This part pushes the live contact of a 24 kV switch from an earthed drive below. Heights count from the mouth of the spring cup.

- Earthed steel spring cup, 50 mm in diameter, from 0 to 106 mm, open downward.
- Live steel stud, 28 mm in diameter, from 159 mm to its shoulder at 203 mm; the shoulder stays free. Its M12 end is screwed into the contact stem with 40 N m, by a tool from below.
- Both are held for life, without air gaps.
- Push 2,700 N; lift 12 mm, later 15 mm; 10,000 operations.
- 125 kV impulse between stud and cup, and at least 400 mm along the surface.
- It moves in a 94 mm bore. Earthed sheet lies 16 mm below the cup's mouth when open.
- Indoor air, some dust.
- 1,500 a year.

Epoxy is cast round cup and stud by pressure gelation, which joins and insulates them in one step and leaves no air at the metal. The 53 mm of solid resin between them sees 125 / 53 = 2.4 kV/mm on average.

The body is 62 mm thick round the cup and 40 mm above it, 6 mm over the metal in both places. In the solid part of the waist, 2,700 N on 1,257 mm² is 2.1 N/mm².

A plain rod 212 mm long would have too short a surface. Nine sheds bring it above 400 mm. Eight are 82 mm across, which leaves 6 mm to the bore; the top one is 68 mm. They taper from 7 to 4 mm, so the mould's halves come off sideways. On the thin waist the same diameter gives sheds 21 mm deep instead of 10.

A skirt reaches 11 mm past the cup, so that its earthed rim lies back inside. Round the skirt a hexagon, 65 mm across flats and 20 mm high, takes a box spanner for the 40 N m.

The model, in CadQuery:

```python
"""Insulating rod, as it stands when open. z = 0 is the top of the earthed sheet, 16 below the cup's mouth."""

import math

import cadquery as cq

RIB_ROOT = 11
RIB_TIP = 2.5
STEM_D = 28
ROD_Z, ROD_TOP, ROD_R, WAIST_R, ROD_SHOULDER, WAIST_Z = 16, 217, 31, 20, 128, 131
SKIRT_Z, SKIRT_BORE, ROD_HEX, ROD_HEX_H = 5, 52, 65, 20
ROD_SHEDS = [(z, ROD_R, 41) for z in (36, 55, 74, 93, 112)] + [(z, WAIST_R, 41) for z in (146, 165, 184)] + [(203, WAIST_R, 34)]
STUD_Z = 219
STUD_ROOT = 44
STUD_OUT = 43
SPRING_L = 84
POT_D = 50
POT_TOP = 6
NUT_H = 10
BOLT_COLLAR = 6
SPRING_Z = ROD_Z + NUT_H + BOLT_COLLAR


def outline(corners):
    """A sketch through corners (u, v) or (u, v, radius)."""
    points = [c[:2] for c in corners]
    shape = cq.Sketch().polygon([*points, points[0]])
    for u, v, radius in (c for c in corners if len(c) == 3):
        shape = shape.reset().vertices(cq.selectors.NearestToPointSelector((u, v, 0))).fillet(radius)
    return shape.reset()


def turned(corners):
    """The outline, revolved about the Z axis."""
    return cq.Workplane("XZ").placeSketch(outline(corners)).revolve(360, (0, 0, 0), (0, 1, 0))


def shed(z, root, tip, thick=RIB_ROOT, nose=RIB_TIP):
    """Corners of a tapered rib with a round tip, going upward."""
    return [(root, z - thick / 2, 3), (tip, z - nose, nose), (tip, z + nose, nose), (root, z + thick / 2, 3)]


def hexagon(across, corner, z, height):
    r = across / 2 / math.cos(math.radians(30))
    points = [(r * math.cos(math.radians(a)), r * math.sin(math.radians(a))) for a in range(30, 390, 60)]
    return cq.Workplane("XY", origin=(0, 0, z)).polyline(points).close().extrude(height).edges("|Z").fillet(corner)


def make_rod_stud():
    """Its shoulder, which stays free of resin, lies at z = 0; the knurled root is cast in."""
    return turned([(0, STUD_OUT), (5, STUD_OUT), (6, STUD_OUT - 1), (6, 0), (STEM_D / 2, 0), (STEM_D / 2, -17, 2), (11, -20, 2), (11, -26, 2),
                   (STEM_D / 2, -29, 2), (STEM_D / 2, -STUD_ROOT, 7), (0, -STUD_ROOT)])


def spring_cup_bar():
    r, top = POT_D / 2, SPRING_Z + SPRING_L + POT_TOP - ROD_Z
    grooves = [c for z in (24, 52) for c in ((r, z), (r - 1, z + 2), (r - 1, z + 10), (r, z + 12))]
    return turned([(0, 0), (r, 0), *grooves, (r, top, 8), (0, top)])


sheds = [[c for z, r, tip in ROD_SHEDS if r == root for c in shed(z, root, tip, 7, 2)] for root in (ROD_R, WAIST_R)]
stud, cup = make_rod_stud(), spring_cup_bar()
corners = [(0, SKIRT_Z), (ROD_R, SKIRT_Z), *sheds[0], (ROD_R, ROD_SHOULDER, 8), (WAIST_R, WAIST_Z, 4), *sheds[1], (WAIST_R, ROD_TOP, 2), (0, ROD_TOP)]

result = (
    turned(corners)
    .union(hexagon(ROD_HEX, 5, SKIRT_Z, ROD_HEX_H))  # a box spanner tightens the rod into the stem, with 40 N m
    .cut(cq.Workplane(obj=cq.Solid.makeCone(SKIRT_BORE / 2 + 0.5, SKIRT_BORE / 2, ROD_Z)))  # the earthed cup lies back in this skirt
    .cut(cup.translate((0, 0, ROD_Z)))
    .cut(stud.translate((0, 0, STUD_Z)))
)
```
